Two springs share the bore of a hand pipette's nose cone, and this bush separates them. The return spring's force changes with every stroke and must not reach the piston's O-ring; the cone's rim has to take it.

Sizes in mm, measured down from that rim, which is flat from 8.3 to 14 across. The cone's bore narrows from 8.3 at the rim to 7.8 at 24 down. The return spring, 5 outside, stands 22.2 down and pushes down with 4.6 N at rest, 6.8 N at full stroke. A seal spring, 7 outside and 6 inside, ends 23.7 down and pushes up with 3.3 N. The seal's support begins 24.3 down. The 3.2 piston slides through the middle of everything and is fitted from above. Over the rim there is a space 12.5 wide and 5 high. Grease and some sample vapour, 15 to 40 °C. We'll make 100,000 a year.

A deep cup that hangs by its flange leads the return spring's force to the rim. The flange is 10.8 mm across and 1.2 mm thick, so it overlaps the 8.3 mm bore by 1.25 mm all round.

The floor has a spring on either side. Inside, the return spring stands 22.2 mm below the rim; underneath, the seal spring ends at 23.7 mm. That makes the floor 1.5 mm thick. At rest 4.6 - 3.3 = 1.3 N still hold the bush down, so it needs no fastening and lifts out for cleaning.

The wall is about 1 mm. Its outside follows the cone's taper with some 0.15 mm a side, and inside, the 5 mm spring has at least 0.25 mm. Both tapers also let the part leave its mould.

The hole for the piston is 3.6 mm, which keeps the bush off the 3.2 mm rod. Its upper edge opens to 4 mm and leads the piston in. The bush is injection moulded in acetal.

The part in build123d (millimetres):

```python
"""Spring bush.

Drawn upward from z = 0 at the underside of its floor; the cone's rim is at z = 23.7.
The ..._Z constants are levels above the cone's lower end.
"""

from build123d import *

PISTON_D = 3.2
GLAND_Z = 72
CORD = 1.5
CONE_TOP_Z = 104.5
SUPPORT_Z = GLAND_Z + CORD - 0.1
SUPPORT_L = 2.4
BUSH_Z, BUSH_FLOOR, BUSH_FLANGE = SUPPORT_Z + SUPPORT_L + 5, 1.5, 1.2


def revolved(*profile):
    """A body of revolution about Z from its corners: (radius, z), or (radius, z, fillet)."""
    with BuildPart() as body:
        with BuildSketch(Plane.XZ) as outline:
            Polygon(*[corner[:2] for corner in profile], align=None)
            for r, z, size in (corner for corner in profile if len(corner) == 3):
                fillet(outline.vertices().sort_by_distance((r, z))[0], size)
        revolve(axis=Axis.Z)
    return body.part


hole, rim = PISTON_D / 2 + 0.2, CONE_TOP_Z - BUSH_Z

result = revolved((hole, 0), (3.77, 0), (4, rim), (5.4, rim), (5.4, rim + BUSH_FLANGE), (2.98, rim + BUSH_FLANGE), (2.75, BUSH_FLOOR),
                (hole + 0.2, BUSH_FLOOR), (hole, BUSH_FLOOR - 0.6))
```
